- Carries a circuit board and a surge suppressor in front of a finned heat sink.
- Datum: the sink's mid-width, first fin's centreline, fin-tip plane. The sink is 76 wide and its first fin's face is 1.1 ahead.
- Fixings on the left end face: M3 screw 24.6 back, 27 down; 4.8 screw 4.1 back, 24.1 down.
- Air enters there between fins, 8.2 apart, down to 25 below the tips, and must pass.
- Barrier: a fibre sheet 0.5 thick lies on the fin tips, and its flap hangs in front, front face 3.3 ahead. The bracket must hold it. A window in it, 4.5 wide, 15.5 right, down to 4.8 below the tips, gives access to the first fin.
- Board: back face 9.5 ahead; M3 screws 31.5 left and 8 right, both 2.5 up. A cord round its capacitor passes behind it, 1 right, up to 1.5 below the tips.
- Suppressor: 10-32 stud running backwards, 13.5 left, 24 up.
- Loads: 120 N backwards on the capacitor (1 right, 14 down); 20 N downwards on the stud, 57 behind the bracket.
- 3,000 a year.

I cut this from 2 mm S355 by laser and bend it twice, at 2 mm radius, then tap and zinc plate it. No press tool is needed.

A strip 15 mm high crosses behind the board. On the left it turns back into the leg with the two fixings. On the right it ends in a short leg whose toe bears on the first fin, so a push does not hang on the screws alone.

The notch for the cord leaves 8.5 mm of strip just where the push lands. As a simple beam it carries 1,280 N·mm: 225 MPa in 2 mm sheet, but 400 in 1.5 mm, past the steel's 355. The push lands below the strip, so it also twists it; that is to be tested.

The leg is a frame. Its posts stand in line with the first and fourth fins, and the window between them, 22 × 23.5 mm, keeps three air channels open. An ear 16 mm wide holds the stud; the knock bends it to 107 MPa.

CAD program (build123d, mm):

```python
"""Bracket: x from the sink's mid-width, y back from the bracket's front face, 9.5 ahead of the first fin's centreline, z up from 75 below the fin tips."""

from build123d import *

WIDTH = 76
MID = 37.5  # the fin tips are at z = 2 * MID
FIN_PITCH = 8.2
FIN_ROOT = 2.2
FRONT_Y = -FIN_ROOT / 2
PORT_Y = FIN_PITCH / 2
PORT_H = 13.4
SIDE_SCREW_Y = 3 * FIN_PITCH
SIDE_SCREW_H = 10.5
BRACKET_Y, CORNER_R = -9.5, 1
BRACKET_T, BEND_R = 2, 2
BEND_OUT = BEND_R + BRACKET_T
BRACKET_LEFT, BRACKET_RIGHT, STRIP_LOW, STRIP_TOP = -WIDTH / 2 - BRACKET_T, 16.5, 68, 83
EAR_W, EAR_HOLE_D = 16, 5.3
STOP_L = 6.2  # a thickness past its bend
TOE_LOW, TOE_TOP = 71, 75
LEG_FRONT, LEG_TOP_L, LEG_L, LEG_LOW, LEG_SHOULDER = 5.5, 20, 39, 43, 79
POST_W, FOOT_TOP, PORT_EYE_R = 3, 51.5, 5.5  # the leg is a frame round the air passages
TIE_NOTCH_W, TIE_NOTCH_TOP = 5, 74.5
SCREW_D = 3
SCREW_CLEAR = 3.4
BOARD_X = -2
BOARD_Z = 49
BOARD_SCREWS = [(-29.5, 28.5), (10, 28.5)]  # the left one's thread clears the bracket's bend
CAP_X = 3
BRACKET_TAPS = [(BOARD_X + x, BOARD_Z + y) for x, y in BOARD_SCREWS]
STUD_X = -13.5
STUD_Z = 99


def rounded(corners):
    """A face through corners (u, v, radius)."""
    with BuildSketch() as outline:
        with BuildLine():
            FilletPolyline([c[:2] for c in corners], radius=[c[2] for c in corners], close=True)
        make_face()
    return outline.sketch


def bracket_front():
    """Strip and ear between the bends, in x and z."""
    left, right, tie = BRACKET_LEFT + BEND_OUT, BRACKET_RIGHT - BEND_OUT, BOARD_X + CAP_X
    with BuildSketch() as front:
        add(rounded([(left, STRIP_LOW, 0), (tie - TIE_NOTCH_W / 2, STRIP_LOW, CORNER_R),
                     (tie - TIE_NOTCH_W / 2, TIE_NOTCH_TOP, CORNER_R), (tie + TIE_NOTCH_W / 2, TIE_NOTCH_TOP, CORNER_R),
                     (tie + TIE_NOTCH_W / 2, STRIP_LOW, CORNER_R), (right, STRIP_LOW, 0), (right, STRIP_TOP, 0),
                     (STUD_X + EAR_W / 2, STRIP_TOP, BEND_R), (STUD_X + EAR_W / 2, STUD_Z, 0),
                     (STUD_X - EAR_W / 2, STUD_Z, 0), (STUD_X - EAR_W / 2, STRIP_TOP, BEND_R), (left, STRIP_TOP, 0)]))
        with Locations((STUD_X, STUD_Z)):
            Circle(EAR_W / 2)
            Circle(EAR_HOLE_D / 2, mode=Mode.SUBTRACT)
    return front.sketch


def bracket_leg():
    """The leg on the sink's left end face, in y and z: its posts stand in line with fins, and its window passes the air"""
    first, post, r = FIN_ROOT / 2 - BRACKET_Y, SIDE_SCREW_Y - BRACKET_Y, CORNER_R
    with BuildSketch() as leg:
        add(rounded([(BEND_OUT, STRIP_LOW, 0), (LEG_FRONT, STRIP_LOW, r), (LEG_FRONT, LEG_LOW, 3), (LEG_L, LEG_LOW, 3),
                     (LEG_L, FOOT_TOP, 2), (post + POST_W / 2, FOOT_TOP, r), (post + POST_W / 2, LEG_SHOULDER, 3),
                     (LEG_TOP_L, STRIP_TOP, 3), (BEND_OUT, STRIP_TOP, 0)]))
        with Locations((first, FOOT_TOP)):
            Rectangle(post - POST_W / 2 - first, 2 * MID - FOOT_TOP, align=Align.MIN, mode=Mode.SUBTRACT)
        with Locations((PORT_Y - BRACKET_Y, MID + PORT_H)):
            Circle(PORT_EYE_R)
            fillet(leg.face().inner_wires()[0].vertices(), 1.5)
            Circle(EAR_HOLE_D / 2, mode=Mode.SUBTRACT)
        with Locations((SIDE_SCREW_Y - BRACKET_Y, MID + SIDE_SCREW_H)):
            Circle(SCREW_CLEAR / 2, mode=Mode.SUBTRACT)
    return leg.sketch


def bracket_stop():
    """The short leg, in y and z: its toe bears on the first fin, its edge on the barrier's flap."""
    toe, r = FRONT_Y - BRACKET_Y, CORNER_R
    return rounded([(BEND_OUT, STRIP_LOW, 0), (STOP_L, STRIP_LOW, r), (STOP_L, TOE_LOW, r), (toe, TOE_LOW, r),
                    (toe, TOE_TOP, r), (STOP_L, TOE_TOP, r), (STOP_L, STRIP_TOP, r), (BEND_OUT, STRIP_TOP, 0)])


with BuildPart() as part:
    with BuildSketch(Plane.XZ):
        add(bracket_front())
    extrude(amount=-BRACKET_T)
    with BuildSketch(Plane.XY.offset(STRIP_LOW)):  # the two bends
        for x, side in ((BRACKET_LEFT + BEND_OUT, Align.MAX), (BRACKET_RIGHT - BEND_OUT, Align.MIN)):
            with BuildSketch(mode=Mode.PRIVATE) as bend:
                Circle(BEND_OUT)
                Circle(BEND_R, mode=Mode.SUBTRACT)
                Rectangle(BEND_OUT, BEND_OUT, align=(side, Align.MAX), mode=Mode.INTERSECT)
            add(Pos(x, BEND_OUT) * bend.sketch)
    extrude(amount=STRIP_TOP - STRIP_LOW)
    with BuildSketch(Plane.YZ.offset(BRACKET_LEFT)):
        add(bracket_leg())
    with BuildSketch(Plane.YZ.offset(BRACKET_RIGHT - BRACKET_T)):
        add(bracket_stop())
    extrude(amount=BRACKET_T)
    with Locations(Plane.XZ), Locations(*BRACKET_TAPS):  # M3 for the board
        Hole(SCREW_D / 2, BRACKET_T)

result = part.part
```
